A 3.7 kg laser scanner has to hang under two arms that stick out sideways from a measuring trolley, looking outward and 45° down. The arms are 40 mm wide slotted profiles, 80 mm apart, with an M8 nut slot along the middle of each underside. Take the arms' outer ends, their underside and the front arm's slot as datum.

The scanner's flat back has four M6 threads, 120 mm apart up the slope and 100 mm apart along the track. The centre of that pattern lies 157 mm in from the arm ends, 69 mm below the underside and 10 mm ahead of the front slot. Rail joints shake it with up to 4 g, and any flexing shows in the measurement. It works in rain. We make two a year.

One folded plate does it: a flat leg under the arms and a second leg sloping down at 45° behind the scanner. I cut it by laser from 8 mm S235 steel, which folds without cracking at a 12 mm inside radius, and have it galvanised.

The fold lies 99 mm in from the arm ends. The scanner's weight then hangs almost straight below it, so vertical shocks hardly bend the corner. A sideways shock is worse: 3.7 kg at 4 g is 145 N, about 120 mm below the arms, or 17 N m. A 190 mm wide, 5 mm thick plate of 5052-H32 would easily bear that, at 22 MPa. But it would flex too much: with 77 mm of it free between the arms' inner screws and the scanner's upper ones, 17 N m would turn the scanner by about 0.5°, or 19 mm at a wall 2 m away. The 8 mm steel is twelve times as stiff and leaves about 2 mm, with the shock on its own weight included. In return the plate weighs about 3 kg, which is 2.5 kg more for the arms to carry.

Each arm gets two 9 mm holes, 33 mm apart, so the plate can't turn. The scanner gets four 6.6 mm holes. The M8 and the M6 screws are all 20 mm long, and so reach 12 mm beyond the plate. The two patterns are offset along the track, and the 190 mm width leaves 25 mm beyond the outermost hole at both edges.

The model, in CadQuery:

```python
"""Side scanner bracket, drawn upside down: x runs inward from the arm ends, y backward along the track and z down.

The origin is the fold's outer corner, on the arms' underside, 99 in from their ends and 10 behind the front slot.
"""

from math import cos, radians, sin, tan
import cadquery as cq

CLEAR = {3: 3.4, 4: 4.5, 5: 5.5, 6: 6.6, 8: 9, 10: 11, 12: 13.5}
OUTRIGGER_X = (935, 1015)
SIDE_SCANNER_X = 845
SCANNER_BACK_HOLES = [(x, z) for x in (-60, 60) for z in (30, 130)]
SIDE_BRACKET_X, SIDE_SCANNER_DROP, SIDE_BRACKET_BOLTS = 945, 89, (45, 78)
# Steel, and 8 thick for stiffness, not for strength
t, radius, width = 8, 12, 190
legs = (99, 169)  # to the outer corner
angle = radians(45)

arm_holes = [(-y, x - SIDE_BRACKET_X) for x in OUTRIGGER_X for y in SIDE_BRACKET_BOLTS]
scanner_holes = [(SIDE_SCANNER_DROP + y, SIDE_SCANNER_X + z - SIDE_BRACKET_X) for y, z in SCANNER_BACK_HOLES]

bend = radius + t
end = (legs[1] * cos(angle), legs[1] * sin(angle))
inner_corner = (-t * tan(angle / 2), t)
outline = [
    (-legs[0], 0),
    (0, 0),
    end,
    (end[0] - t * sin(angle), end[1] + t * cos(angle)),
    inner_corner,
    (-legs[0], t),
]

piece = (
    cq.Workplane("XZ")
    .polyline(outline)
    .close()
    .extrude(width / 2, both=True)
    .edges("|Y")
    .edges(cq.selectors.NearestToPointSelector((0, 0, 0)))
    .fillet(bend)
    .edges("|Y")
    .edges(cq.selectors.NearestToPointSelector((inner_corner[0], 0, inner_corner[1])))
    .fillet(radius)
)

# The second leg's outer face: x along the leg, y across it
scanner_leg = cq.Plane(
    origin=(0, 0, 0),
    xDir=(cos(angle), 0, sin(angle)),
    normal=(-sin(angle), 0, cos(angle)),
)
arm_bores = cq.Workplane("XY").pushPoints(arm_holes).circle(CLEAR[8] / 2).extrude(t)
scanner_bores = cq.Workplane(scanner_leg).pushPoints(scanner_holes).circle(CLEAR[6] / 2).extrude(t)

result = piece.cut(arm_bores).cut(scanner_bores)
```
